Two spring-loaded sliders lock the wings of a model glider. They lie side by side in an open-topped plastic box, and need a cover that keeps them down. x runs aft from the box's front face, y from its centre plane.

- The box is 73 mm long at its foot; at the rim its front and rear faces have each leant in by 0.34 mm. Its rim for the cover is flat, between side walls 54 mm apart; front and rear are open at that level.
- Two screw bosses on the centre plane, at x 41 and 61, for 2 x 6.5 mm tapping screws. Their holes are 6 mm deep.
- The sliders lie at y ±18, their tops 0.2 mm below the rim. Posts stand at x 20 to 28.5, teeth at x 47.6 to 55; both move 3.3 mm aft.
- A 10 mm tube crosses the box at x 13 and stands above the rim.
- A thumb pushes each slider with about 5 N, not always straight.
- 12,000 a year.

The load is a thumb's stray push, so a flat ABS plate 1.4 mm thick will do. It is injection moulded, with its edges drafted by 2 degrees.

The plate begins at x 23, behind the crossing tube, yet still covers the rear of both posts and the whole of both teeth. Each slider is therefore held down at two places through its travel, with only 0.2 mm to rise. At the rear the plate ends at x 72.5, which is 0.16 mm inside the box's face at the rim, so it cannot foul what lies behind.

It is 53.2 mm wide and drops between the side walls with 0.4 mm a side. The corners are rounded to 2 mm. Two 2.2 mm holes on the centre line meet the bosses. The screws stand between the sliders, where they are out of the way of both.

The part in FreeCAD (millimetres):

```python
"""Latch lid. x runs aft from the model's nose: the foot of the box's front face, the brief's x 0, is at 341 here. z = 0 is the box's rim."""

import math

import FreeCAD as App
import Part
from FreeCAD import Vector

CLEAR = 2.2
BOX_X = (341, 414)
BOX_HALF = 28.7
BOX_WALL = 1.4
LID_X = 364
LID_SCREW_X = (382, 402)


def rounded_rectangle(x0, x1, half, r, z):
    """Closed outline from x0 to x1 and -half to half in y, at height z."""
    corners = [
        (x1 - r, half - r, 0),
        (x0 + r, half - r, 90),
        (x0 + r, -half + r, 180),
        (x1 - r, -half + r, 270),
    ]
    arcs = []
    for x, y, start in corners:
        points = []
        for turn in (0, 45, 90):
            a = math.radians(start + turn)
            points.append(Vector(x + r * math.cos(a), y + r * math.sin(a), z))
        arcs.append(points)
    edges = []
    for i, points in enumerate(arcs):
        edges.append(Part.Arc(*points).toShape())
        edges.append(Part.LineSegment(points[2], arcs[(i + 1) % 4][0]).toShape())
    return Part.Wire(edges)


lid_end = BOX_X[1] - 0.5
lid_half = BOX_HALF - BOX_WALL - 0.7
inset = BOX_WALL * math.tan(math.radians(2))

bottom = rounded_rectangle(LID_X, lid_end, lid_half, 2, 0)
top = rounded_rectangle(LID_X + inset, lid_end - inset, lid_half - inset, 2 - inset, BOX_WALL)
lid = Part.makeLoft([bottom, top], True, True)

for x in LID_SCREW_X:
    lid = lid.cut(Part.makeCylinder(CLEAR / 2, BOX_WALL + 2, Vector(x, 0, -1)))

result = lid
Part.show(result)
```
